We need a collar that holds a trunnion endwise and passes on the torque of a cone clamp. Its inner face, z 0, runs on a greased iron housing face from 70 mm diameter outward, inside a 93 mm bore.

The trunnion's 25.98 mm spigot enters to z 4; six M8 cap screws on R22 hold the collar to it over a shim. From z 6.8 outward the cone's 25.96 mm hub slides in line with the spigot. A spring-steel ring sits on washers at z 13, held by M8 screws on R33 at 30, 150 and 270 degrees. At 90, 210 and 330 degrees the heads of the cone's own screws, 13 mm across, reach in to z 6 and move 0.4 mm further.

Loads are 350 N endwise and 210 N m. Yearly need: 30.

A flat, true thrust face matters most here. C45 is turned and drilled, and the face is then ground.

The collar is 86 mm across, which leaves a running land from 70 to 85 mm inside its broken edge: less the mouths of three M8 threads that cut into it, 350 N on about 1,800 mm² is only 0.2 MPa. One 26 mm bore right through takes both the trunnion's spigot and the cone's hub, so the cone is centred on the trunnion without a second fit.

The 13 mm thickness sinks the six M8 heads. At about 17 kN each they hold 0.15 x 6 x 17 x 22 = 337 N m by friction, against the 210 asked. Three M8 threads take the spring ring. Between them, three pockets of 15 mm, 8.5 mm deep, leave the cone's screw heads 1 mm around and 1.5 mm beneath, enough for their 0.4 mm of travel.

The spring ring's three threads run right through and, with their countersinks, open up to 2.5 mm inside the running land, where sharp edges would scrape off its grease. Each therefore has a countersink at z 0, cut deeper by the grinding allowance, so that it still measures 9 mm across after the face is ground.

The part in build123d (millimetres):

```python
"""Thrust collar."""

import functools
import math
from typing import NamedTuple
from build123d import *

COARSE = {3: 0.5, 4: 0.7, 5: 0.8, 6: 1, 8: 1.25, 10: 1.5, 12: 1.75}
EDGE = 0.5  # broken edges
THRUST_COLLAR_D = 86
THRUST_COLLAR_T = 13
THRUST_SCREW_R = 22
GUIDE_D = 26
FLEX_SCREW_R = 33
FLEX_HEAD_ROOM = 15
CLEARANCE = {3: 3.4, 4: 4.5, 5: 5.5, 6: 6.6, 8: 9}
COUNTERBORE = {4: (8, 4.4), 5: (9.5, 5.4), 6: (11, 6.4), 8: (14, 8.5)}
POINT = 0.3  # a drill's point, in diameters


class Bore(NamedTuple):
    d: float
    depth: float
    thread: tuple = None  # diameter, pitch, depth
    ream: float = None  # reamed depth
    sink: tuple = None  # counterbore: diameter, depth
    cone: float = None  # countersink diameter
    through: bool = False
    proud: float = 0  # how far metal may stand over the plane
    edge: float = 0  # by which a counterbore's mouth is broken


class Holes(NamedTuple):
    name: str
    plane: Plane
    points: list
    bore: Bore


def tapped(m, depth, pitch=None, drill=None, through=False, **more):
    pitch = pitch or COARSE[m]
    return Bore(round(m - pitch + 0.01, 1), drill or (depth if through else depth + 3 * pitch), (m, pitch, depth), through=through, **more)


def clear(m, depth, head=None, sunk=None, **more):
    sink = (COUNTERBORE[m][0], sunk or COUNTERBORE[m][1]) if head == "cap" else None
    return Bore(CLEARANCE[m], depth, sink=sink, cone=2.24 * m if head == "flat" else None, through=True, **more)


def polar(r, angles):
    return [(r * math.cos(math.radians(a)), r * math.sin(math.radians(a))) for a in angles]


def ring_of(r, count, start=0):
    return polar(r, [start + 360 * k / count for k in range(count)])


def above(z):
    return Plane.XY.offset(z)


def below(z):
    """Looks down, with x as in the piece."""
    return Plane((0, 0, z), (1, 0, 0), (0, 0, -1))


def mirrored(points):
    """Points of the piece's xy, on a plane that looks down."""
    return [(x, -y) for x, y in points]


def half_section(corners):
    """Half of a turned piece from corners (diameter, z); a third number chamfers that corner, or rounds it if negative."""
    points, arcs = [Vector(c[0] / 2, c[1]) for c in corners], {}
    path = []
    for k, (corner, p) in enumerate(zip(corners, points)):
        size = corner[2] if len(corner) > 2 else 0
        a, b = (points[k - 1] - p).normalized(), (points[(k + 1) % len(points)] - p).normalized()
        if size < 0:
            arcs[len(path)] = p + (a + b) * -size * (1 - math.sqrt(0.5))
        path += [p + a * abs(size), p + b * abs(size)] if size else [p]
    with BuildSketch(Plane.XZ) as half:
        with BuildLine():
            for k, p in enumerate(path):
                q = path[(k + 1) % len(path)]
                ThreePointArc(p, arcs[k], q) if k in arcs else Line(p, q)
        make_face()
    return half.sketch


@functools.cache
def hole_shape(bore):
    """What a hole takes away, from z = 0 downward."""
    top = bore.proud + 1
    corners = [(0, top)]
    start = 0
    if bore.sink:
        start = -bore.sink[1]
        mouth = bore.sink[0] + 2 * bore.edge
        corners += [(mouth, top), *[(mouth, 0), (bore.sink[0], -bore.edge)] * bool(bore.edge), (bore.sink[0], start)]
    d = bore.thread[0] if bore.thread else bore.d
    if bore.cone:
        corners += [(bore.cone, top), (bore.cone, 0), (d, (d - bore.cone) / 2)]
    else:
        corners += [(d, start if bore.sink else top)]
    if bore.thread and bore.thread[2] < bore.depth:
        corners += [(d, -bore.thread[2]), (bore.d, -bore.thread[2])]
        d = bore.d
    corners += [(d, -bore.depth - 0.5), (0, -bore.depth - 0.5)] if bore.through else [(d, -bore.depth), (0, -bore.depth - POINT * d)]
    with BuildPart() as hole:
        revolve(half_section(corners), Axis.Z)
    return hole.part


def drill(groups):
    """Makes these groups of holes in the piece that is being built."""
    for group in groups:
        add([group.plane.location * Pos(*p) * hole_shape(group.bore) for p in group.points], mode=Mode.SUBTRACT)


def tube(d, bore, length, z=0, edge=EDGE):
    return half_section([(bore, z, edge), (d, z, edge), (d, z + length, edge), (bore, z + length, edge)])


HIGH = (Align.CENTER, Align.CENTER, Align.MAX)
THRUST_POINTS, FLEX_COLLAR_POINTS, FLEX_CONE_POINTS = ring_of(THRUST_SCREW_R, 6), ring_of(FLEX_SCREW_R, 3, 30), ring_of(FLEX_SCREW_R, 3, 90)
THRUST_COLLAR_HOLES = [Holes("screw holes", above(THRUST_COLLAR_T), THRUST_POINTS, clear(8, THRUST_COLLAR_T, "cap")),
                       Holes("flex ring screws", below(0), mirrored(FLEX_COLLAR_POINTS), tapped(8, THRUST_COLLAR_T, through=True, cone=8 + 2 * EDGE))]  # countersunk in the thrust face; the size is after grinding
HEAD_ROOM_DEPTH = COUNTERBORE[8][1]


def thrust_collar_section():
    return tube(THRUST_COLLAR_D, GUIDE_D, THRUST_COLLAR_T)


with BuildPart() as collar:
    revolve(thrust_collar_section(), Axis.Z)
    with Locations(*[(x, y, THRUST_COLLAR_T) for x, y in FLEX_CONE_POINTS]):
        Cylinder(FLEX_HEAD_ROOM / 2, HEAD_ROOM_DEPTH, align=HIGH, mode=Mode.SUBTRACT)  # room for the heads of the cone's screws
    drill(THRUST_COLLAR_HOLES)

result = collar.part
```
